In a pocket compass with a built-in slope gauge, this piece is the fixed scale on the case floor, read in whole degrees to 90 either side of zero against a vernier that swings over it. Measured from the needle post, which is 3.025 mm across, the floor is 64 mm in diameter and the vernier's spindle, 4.95 mm across, stands 8.5 mm to one side; zero lies on the line from the spindle through the post, the vernier's inner edge runs at 25.7 mm radius from the spindle, and its arm turns 1.1 mm above the floor on a 0.5 mm friction washer, 10 mm across, pressed down with 8 N. It stays dry under glass, the vernier's zero is trimmed after assembly, and 1,500 are needed a year.

The washer leaves 0.6 mm between floor and arm, so the dial is 0.6 mm C260 brass sheet. A laser cuts and engraves it without dies, and lacquer keeps it bright. Its 31.8 mm radius leaves 0.2 mm to the wall.

Post and spindle locate it, through reamed holes of 3.05 and 5.0 mm. Their play over 8.5 mm lets it turn by up to a quarter of a degree either way, so it is glued to the floor, with the glue kept off the spindle. The washer's drag then can't shift it, and the vernier's trim takes out the error that is left.

The 181 lines are centred on the spindle, not on the disc. They end at 26 mm radius, so they run 0.3 mm under the vernier's edge and leave no gap to read across. Every fifth is 3.8 mm long and the others 2.2. They are 0.3 mm wide at a pitch of only 0.45 mm, which is bold but limits fine reading. They are 0.15 mm deep, a quarter of the sheet.

The model, in FreeCAD:

```python
"""Dial."""

import FreeCAD as App
import Part
from FreeCAD import Vector

DIAL_T = 0.6
DIAL_R = 31.8
VERNIER_R = 25.7
TICK_W = 0.3
DIAL_FIT = 0.05  # its two reamed holes centre it on post and spindle
DIAL_SCALE = dict(radius=VERNIER_R + 0.3, lengths=[-3.8] + [-2.2] * 4, first=90, step=1, count=181)  # the ticks run in under the vernier
POST_D = 3
SPINDLE_X = 8.5
SPINDLE_D = 5
SPINDLE_PLAY = 0.05


def ticks(top, radius, lengths, first, step, count):
    """The lines of a scale, to be taken from a sheet whose face is at top."""
    depth = min(TICK_W, top / 4)
    lines = []
    for i in range(count):
        length = lengths[i % len(lengths)]
        corner = Vector(min(radius, radius + length), -TICK_W / 2, top - depth)
        line = Part.makeBox(abs(length), TICK_W, depth, corner)
        lines.append(line.rotated(Vector(0, 0, 0), Vector(0, 0, 1), first + i * step))
    return Part.makeCompound(lines)


dial = Part.makeCylinder(DIAL_R, DIAL_T)
dial = dial.cut(Part.makeCylinder((POST_D + DIAL_FIT) / 2, DIAL_T))
dial = dial.cut(
    Part.makeCylinder((SPINDLE_D - SPINDLE_PLAY + DIAL_FIT) / 2, DIAL_T, Vector(SPINDLE_X, 0, 0))
)
dial = dial.cut(ticks(DIAL_T, **DIAL_SCALE).translated(Vector(SPINDLE_X, 0, 0)))

result = dial
Part.show(result)
```
